Last gear in the wheel drive of a small skid-steered robot: it turns the axle. Datum: the face against the axle's circlip; z runs toward the road wheel.

- Driven by a 12-tooth pinion of module 1.25, 20° pressure angle, profile shift +0.35, with axes 48.75 mm apart. The reduction is 5.5 to 1.
- Sits on a 20 mm shaft with a 6 × 6 × 25 parallel key.
- At z 27.5 it meets a bearing whose inner ring is 27 mm across; it must not touch the outer ring.
- Past z 13.5 it runs inside a bore with a circlip of 37 mm inner diameter. Another gear turns 1 mm behind the datum.
- Torque up to 35 N m, both ways, with shocks; grease for life.
- 2,000 a year.

The ratio asks for 66 teeth. With a shift of −0.35 against the pinion's +0.35, the centre distance stays at 48.75 mm. At 35 N m the tooth force is 35,000/41.25 = 850 N. On a face of 12 mm that is about 140 MPa at the root, modest for case-hardened 16MnCr5. Hardening is there for wear and shock.

The key is longer than the teeth are wide, so a hub 32 mm across runs on to z 27.5. It passes through the circlip, and its nose tapers to 27 mm so that it bears on the inner ring alone. The hub also spaces the gear from the bearing, with no loose sleeve.

Six 15 mm holes lighten the web and leave more than 5 mm under the teeth. The blank is turned from bar, then hobbed, keyed and hardened.

CAD program (CadQuery, mm):

```python
"""Output wheel."""

import math
import cadquery as cq

MODULE_2 = 1.25
WHEEL_2 = 66
SHIFT = 0.35
BACKLASH = 0.06


def polar(r, angle, about=(0, 0)):
    return (about[0] + r * math.cos(math.radians(angle)), about[1] + r * math.sin(math.radians(angle)))


WHEEL_2_U = 19.5
WHEEL_2_W = 12
WHEEL_2_HUB = 32
WEB_HOLES, WEB_HOLE_R, WEB_HOLE_D = 6, 26.5, 15
BIG = (20, 42, 12)
BEARING_B_U = 47
SEAT_D = 20
KEY = (6, 25, 3.5, 2.8)


def turned(*points):
    """A (radius, z) outline revolved about z."""
    return cq.Workplane("XZ").polyline(points).close().revolve(360, (0, 0, 0), (0, 1, 0))


def gear_outline(module, teeth, shift):
    """Involute teeth of 20 degrees with round roots; a tooth stands on +x."""
    pressure, pitch_r = math.radians(20), module * teeth / 2
    base_r, tip_r, root_r = pitch_r * math.cos(pressure), pitch_r + module * (1 + shift), pitch_r - module * (1.25 - shift)
    form_r = math.hypot(base_r, max(pitch_r * math.sin(pressure) - module * (1 - shift) / math.sin(pressure), 0))
    thickness = module * (math.pi / 2 + 2 * shift * math.tan(pressure)) - BACKLASH

    def half(r):
        roll = math.acos(min(base_r / r, 1))
        return math.degrees(thickness / 2 / pitch_r + math.tan(pressure) - pressure - math.tan(roll) + roll)

    mid_r, step = (form_r + tip_r) / 2, 360 / teeth
    outline = cq.Workplane("XY").moveTo(*polar(form_r, -half(form_r)))
    for k in range(teeth):
        outline = (
            outline
            .threePointArc(polar(mid_r, k * step - half(mid_r)), polar(tip_r, k * step - half(tip_r)))
            .threePointArc(polar(tip_r, k * step), polar(tip_r, k * step + half(tip_r)))
            .threePointArc(polar(mid_r, k * step + half(mid_r)), polar(form_r, k * step + half(form_r)))
            .threePointArc(polar(root_r, (k + 0.5) * step), polar(form_r, (k + 1) * step - half(form_r)))
        )
    return outline.close()


def keyed_bore(d, key, length):
    keyway = cq.Workplane("XY").box(d / 2 + key[3], key[0], length, centered=(False, True, False))
    return cq.Workplane("XY").circle(d / 2).extrude(length).union(keyway)


def lead_in(d, z, way):
    """The chamfer of a bore's mouth, to be cut; way: 1 where the bore runs on to +z."""
    return turned((0, z), (d / 2 + 0.5, z), (d / 2, z + way * 0.5), (0, z + way * 0.5))


WHEEL_2_L = BEARING_B_U - WHEEL_2_U
WHEEL_2_NOSE = [(BIG[0] / 2 + 3.5, WHEEL_2_L), (WHEEL_2_HUB / 2, WHEEL_2_L - 1.5)]  # the hub bears on the inner ring only
WEB_HOLE_AT = [polar(WEB_HOLE_R, (k + 0.5) * 360 / WEB_HOLES) for k in range(WEB_HOLES)]

web_holes = cq.Workplane("XY").pushPoints(WEB_HOLE_AT).circle(WEB_HOLE_D / 2).extrude(WHEEL_2_W)

result = (
    gear_outline(MODULE_2, WHEEL_2, -SHIFT)
    .extrude(WHEEL_2_W)
    .union(turned((0, 0), (0, WHEEL_2_L), *WHEEL_2_NOSE, (WHEEL_2_HUB / 2, 0)))
    .cut(keyed_bore(SEAT_D, KEY, WHEEL_2_L))
    .cut(lead_in(SEAT_D, WHEEL_2_L, -1))
    .cut(web_holes)
)
```
